Thin sheets, 270,000 a year, stack to 90 mm and form the stator of a four-pole servo motor that turns at 5,000 rpm, or 167 Hz. From the shaft's axis, the rotor reaches 27.3 mm and needs 0.7 mm of air, and an aluminium body bored 93 mm must grip the stack by shrinking; a 3 mm key in one corner direction starts 44.6 mm out. Each pole sends 0.83 mWb through the stack, and the winding has 24 coil sides, each of 80 wires of 0.67 mm in a 0.25 mm paper liner.

At 167 Hz, thick steel would waste power in eddy currents, so the sheet is 0.5 mm M400-50A with an insulating coat. The quantity pays for a progressive die.

The bore is 56 mm, and the outside is 93.09 mm for the shrink fit. Each of the 24 slots has about 70 mm² for 80 x 0.35 = 28 mm² of copper, its liner and the space between wires. The teeth are 2.8 mm wide with parallel flanks. Behind the slots 6.3 mm of yoke remains, which carries half a pole's flux at 0.415 mWb/(6.3 x 90 mm²) = 0.73 T.

Three round notches on the back take the welds that join the stack, and a 2.98 mm notch grips the key. All four lie behind teeth, where they cost the yoke least.

The model, in CadQuery:

```python
"""Lamination."""

from math import cos, radians, sin, tan
import cadquery as cq

housing_bore = 93
lamination_thickness = 0.5
stator_d, stator_bore = housing_bore + 0.09, 56  # bonded shrink fit
slot_count, tooth_width, slot_opening = 24, 2.8, 2.2
slot_start, slot_end, slot_r, slot_corner_r = 29, 40.2, 1.5, 0.3
slot_angle = 360 / slot_count
weld_notch_d, weld_angles = 3, (45, 135, 225)
stator_key = 3
stator_key_angle = 315
stator_key_r = 44.6


def polar(r, angle):
    return r * cos(radians(angle)), r * sin(radians(angle))


def on_circle(d, angles):
    return [polar(d / 2, a) for a in angles]


def slope(angle):
    return tan(radians(angle))


weld_notches = on_circle(stator_d, weld_angles)


def slot_half_width(r):
    return r * slope(slot_angle / 2) - tooth_width / 2 / cos(radians(slot_angle / 2))


def mirrored(corners):
    """Corners above the X axis, from the outside in, completed below it."""
    return [(x, -y) for x, y in corners[::-1]] + corners


slot_corners = mirrored([(slot_end, slot_half_width(slot_end)), (slot_start, slot_half_width(slot_start)),
                         (slot_start, slot_opening / 2), (stator_bore / 2 - 1, slot_opening / 2)])

slot = (
    cq.Workplane("XY")
    .polyline(slot_corners)
    .close()
    .extrude(lamination_thickness)
    .edges("|Z and (not <X) and (not >X)")
    .fillet(slot_corner_r)
    .edges("|Z and >X")
    .fillet(slot_r)
)

key_notch = (
    cq.Workplane("XY")
    .box(stator_d / 2 + 1 - stator_key_r, stator_key - 0.02, lamination_thickness, centered=(False, True, False))
    .translate((stator_key_r, 0, 0))
    .edges("|Z and <X")
    .fillet(slot_corner_r)
)

lamination = (
    cq.Workplane("XY")
    .circle(stator_d / 2)
    .circle(stator_bore / 2)
    .extrude(lamination_thickness)
    .pushPoints(weld_notches)
    .circle(weld_notch_d / 2)
    .cutBlind(lamination_thickness)
    .cut(key_notch.rotate((0, 0, 0), (0, 0, 1), stator_key_angle))
)
for i in range(slot_count):
    lamination = lamination.cut(slot.rotate((0, 0, 0), (0, 0, 1), (i + 0.5) * slot_angle))

result = lamination
```
